- Hinges a drone's arm to its side rail, so that it folds 105° downward.
- Datum: x = 0 at the 38 mm high rail's outer face, z = 0 at its underside, y from the body's middle.
- Pin: 5 mm, along y at x = −5.5, z = −7, between lugs whose inner faces lie at y = −131 and −107. A 1 mm friction washer lies against the latter; the pin's 7 mm step clamps the joint with 900 N.
- Arm: end face at x = 3, M3 threads at (y, z) = (−141, 6.5), (−116, 6.5), (−137, 32), (−117, 32). A 32.46 × 18.46 mm bore, 6.23 mm corners, centred on (−131, 19), locates it.
- A 30 × 16 mm passage for wires and air at the same centre.
- Lock: sprung 4 mm pin along y at x = 10.5, z = 30, its tip at y = −102.5, its block from −98.5 rearward. It must snap in by itself.
- Load: 55 N up at x = 217.5, y = −304.5.
- Outdoors; 240 yearly.

Thrust turns the arm upward about the pin, so the flange is a flat 3 mm plate that bears on the rail up to z = 38. The pin takes the other half of that couple, 55 × 223 / 45 = 273 N; the lock is free of it.

It is milled from 7075-T6, because some places are thin: 1.7 mm above the pin bore and 1.3 mm under the countersunk screw heads. The heads must lie flush in the face that meets the rail. Each lower screw takes about 55 × 214.5 / (2 × 31.5) = 187 N.

A spigot 2.5 mm long with a 1.2 mm wall surrounds the passage. It locates the arm and carries its twist.

The knuckle is 22.5 mm wide, which leaves 0.5 mm at the front lug once the washer is in. Its heel is cut to meet the rail's underside at 105° and stop the fold.

An ear 5.5 mm thick has a 4.2 mm hole for the lock pin, with a countersunk mouth. A 30° ramp on the rear edge pushes the pin back as the arm is raised.

The model, in build123d:

```python
"""Root flange A."""

import math
from functools import cache
from build123d import *

CLEAR = {2: 2.4, 3: 3.4, 4: 4.5}
RAIL_IN, RAIL_T, RAIL_H = 74, 11, 38
RAIL_OUT, RAIL_MID = RAIL_IN + RAIL_T, RAIL_IN + RAIL_T / 2
BEAM_NOSE = 159
BEAM_CREASE = 20
BEAM_FACE = [(-142, RAIL_H), (-BEAM_NOSE, BEAM_CREASE), (-147, 0)]  # y, z: shared by beam, rail and root flange
SUNK_HEAD = 2.24 * 3  # ISO 10642 M3
DUCT, DUCT_SIZE = (-131, 19), (30, 16, 5)  # wires and cooling air pass here into the arm
FOLD_X, FOLD_Z, FOLD_RANGE = RAIL_MID, -7, 105  # folded, the aircraft is 300 wide and parked blades clear each other by 24
FOLD_PIN = 5
LEAD_IN = 0.3
LUG_Y = ((-139, -131), (-107, -99))
FRICTION_T = 1
KNUCKLE_Y = (LUG_Y[0][1] + 0.5, LUG_Y[1][0] - FRICTION_T)
KNUCKLE_IN, KNUCKLE_TOP = 5.4, 4.2  # from the pin
KNUCKLE_HEEL = (-FOLD_Z - KNUCKLE_IN * math.sin(math.radians(FOLD_RANGE))) / math.cos(math.radians(FOLD_RANGE))
FLANGE_T, FLANGE_BACK, FLANGE_LOW = 3, LUG_Y[1][1], 0.5
SPIGOT_L = 2.5
SPIGOT_WALL = 1.2
ROOT_SCREWS = [(-141, 6.5), (-116, 6.5), (-137, 32), (-117, 32)]
LOCK_X = 95.5
LOCK_Z = 30
LOCK_PIN = 4
LOCK_EAR = 5.5
LOCK_EAR_L = 12
LOCK_LOW = 23
LOCK_HOLE, LOCK_MOUTH, LOCK_RAMP = LOCK_PIN + 0.2, LOCK_PIN + 1, 30  # the ramp pushes the pin back as the arm is raised
HIGH = (Align.CENTER, Align.CENTER, Align.MAX)


def duct_outline(x, grow=0.0):
    """The way for wires and air from the rail into the arm, on the plane at x."""
    with BuildSketch(Plane.YZ.offset(x)) as outline:
        with Locations(DUCT):
            RectangleRounded(DUCT_SIZE[0] + 2 * grow, DUCT_SIZE[1] + 2 * grow, DUCT_SIZE[2] + grow)
    return outline.sketch


def facing(point, way):
    """The place of a hole or screw: its z points out of the work."""
    return Location(Plane(point, z_dir=way))


def bore(places, d, depth):
    with Locations(*places):
        Cylinder(d / 2, depth, align=HIGH, mode=Mode.SUBTRACT)


def lead_in(places, d):
    with Locations(*places):
        Cone(d / 2, d / 2 + LEAD_IN, LEAD_IN, align=HIGH, mode=Mode.SUBTRACT)


def block(xs, ys, zs, mode=Mode.ADD):
    with Locations((sum(xs) / 2, sum(ys) / 2, sum(zs) / 2)):
        Box(abs(xs[1] - xs[0]), abs(ys[1] - ys[0]), abs(zs[1] - zs[0]), mode=mode)


OUT = (1, 0, 0)
IN = (-1, 0, 0)
FORE = (0, -1, 0)
AFT = (0, 1, 0)
LUG_RELIEF = 2.25


@cache
def make_root_flange_a():
    """Screwed to the arm's root; x = 0 is the face that thrust presses on the rail."""
    pin, (chin, _) = FOLD_X - RAIL_OUT, BEAM_FACE[2]
    with BuildPart() as flange:
        with BuildSketch(Plane.YZ):
            Polygon(*BEAM_FACE[:2], (chin, FLANGE_LOW), (FLANGE_BACK, FLANGE_LOW), (FLANGE_BACK, RAIL_H), align=None)
            with Locations((KNUCKLE_Y[0] - LUG_RELIEF, FLANGE_LOW), (KNUCKLE_Y[1] + LUG_RELIEF, FLANGE_LOW)):
                Circle(LUG_RELIEF, mode=Mode.SUBTRACT)
        extrude(amount=FLANGE_T)
        extrude(duct_outline(FLANGE_T, SPIGOT_WALL), amount=SPIGOT_L, dir=OUT)
        extrude(duct_outline(0), amount=FLANGE_T + SPIGOT_L, dir=OUT, mode=Mode.SUBTRACT)
        block((pin - KNUCKLE_IN, 0), KNUCKLE_Y, (FOLD_Z + KNUCKLE_HEEL, FOLD_Z + KNUCKLE_TOP))
        block((0, FLANGE_T), KNUCKLE_Y, (FOLD_Z + KNUCKLE_HEEL, FLANGE_LOW))
        block((FLANGE_T, FLANGE_T + LOCK_EAR_L), (FLANGE_BACK - LOCK_EAR, FLANGE_BACK), (LOCK_LOW, RAIL_H))  # the lock pin's ear
        with BuildSketch():  # the lock pin's ramp
            Polygon((0, FLANGE_BACK - LOCK_PIN), (LOCK_PIN / math.tan(math.radians(LOCK_RAMP)), FLANGE_BACK), (0, FLANGE_BACK), align=None)
        extrude(amount=RAIL_H, mode=Mode.SUBTRACT)
        bore([facing((pin, KNUCKLE_Y[0], FOLD_Z), FORE)], FOLD_PIN, KNUCKLE_Y[1] - KNUCKLE_Y[0])
        lead_in([facing((pin, KNUCKLE_Y[0], FOLD_Z), FORE)], FOLD_PIN)
        with Locations(*[facing((0, y, z), IN) for y, z in ROOT_SCREWS]):
            CounterSinkHole(CLEAR[3] / 2, SUNK_HEAD / 2, FLANGE_T, counter_sink_angle=90)
        with Locations(facing((LOCK_X - RAIL_OUT, FLANGE_BACK, LOCK_Z), AFT)):
            CounterSinkHole(LOCK_HOLE / 2, LOCK_MOUTH / 2, LOCK_EAR, counter_sink_angle=90)
    return flange.part


result = make_root_flange_a()
```
